A rubber strip keeps dust out of the gap along each side of a linear carriage. The strip is 1.5 mm thick and too soft to be screwed on by itself; this piece carries it.

- Datum: the middle of the carriage's side, heights from the rail's base.
- The side is flat from 31 to 46 mm high. Body and end caps together are 88 mm long, and the end seals begin 45 mm from the middle.
- Two M2 threads in the side, 16 mm either way from the middle, 39 mm high.
- The rail's wall ends at 31 mm and slides past underneath; a plate lies on top at 46 mm. Touch neither.
- The strip is bonded to the outer face, with openings for the screw heads.
- Greased, some dust, 200 a year.

Rubber under a screw head creeps and the screw goes loose. The heads should bear on steel, so this is a flat strip of 1 mm DC01, cut by laser and blackened, with the rubber bonded to it.

It is 88 mm long, so the rubber is backed over the body and both caps and stops 1 mm short of where each end seal begins. Its height runs from 32 to 45.5 mm. That leaves 1 mm above the moving rail wall and 0.5 mm under the plate on top.

Two 2.4 mm holes take the M2 screws, with a little room to set the seal before tightening. The corners have a 0.5 mm radius.

CAD program (OpenSCAD, mm):

```openscad
// Side seal core 86. Lies flat: x runs along the carriage from its middle, y is the height from the rail's base, and z the thickness.

$fn = 96;

rail_h = 31;
body = 70;
top = 46;
cap = 9;
lip_bolts_x = [-16, 16];
lip_bolt_z = 39;
RELIEF = 0.5;
CORE_T = 1;
LIP_BOLT_CLEAR = 2.4;
corner = 0.5;
eps = 0.01;

half = body / 2 + cap;

// A flat piece of sheet on z = 0.
module flat_sheet(outline, thickness, corner = 2) {
    linear_extrude(thickness)
        offset(r = corner)
            offset(delta = -corner)
                polygon(outline);
}

module side_core_holes() {
    for (x = lip_bolts_x)
        translate([x, lip_bolt_z, -eps])
            cylinder(d = LIP_BOLT_CLEAR, h = CORE_T + 2 * eps);
}

difference() {
    flat_sheet([
        [half, rail_h + 1],
        [half, top - RELIEF],
        [-half, top - RELIEF],
        [-half, rail_h + 1]
    ], CORE_T, corner);
    side_core_holes();
}
```
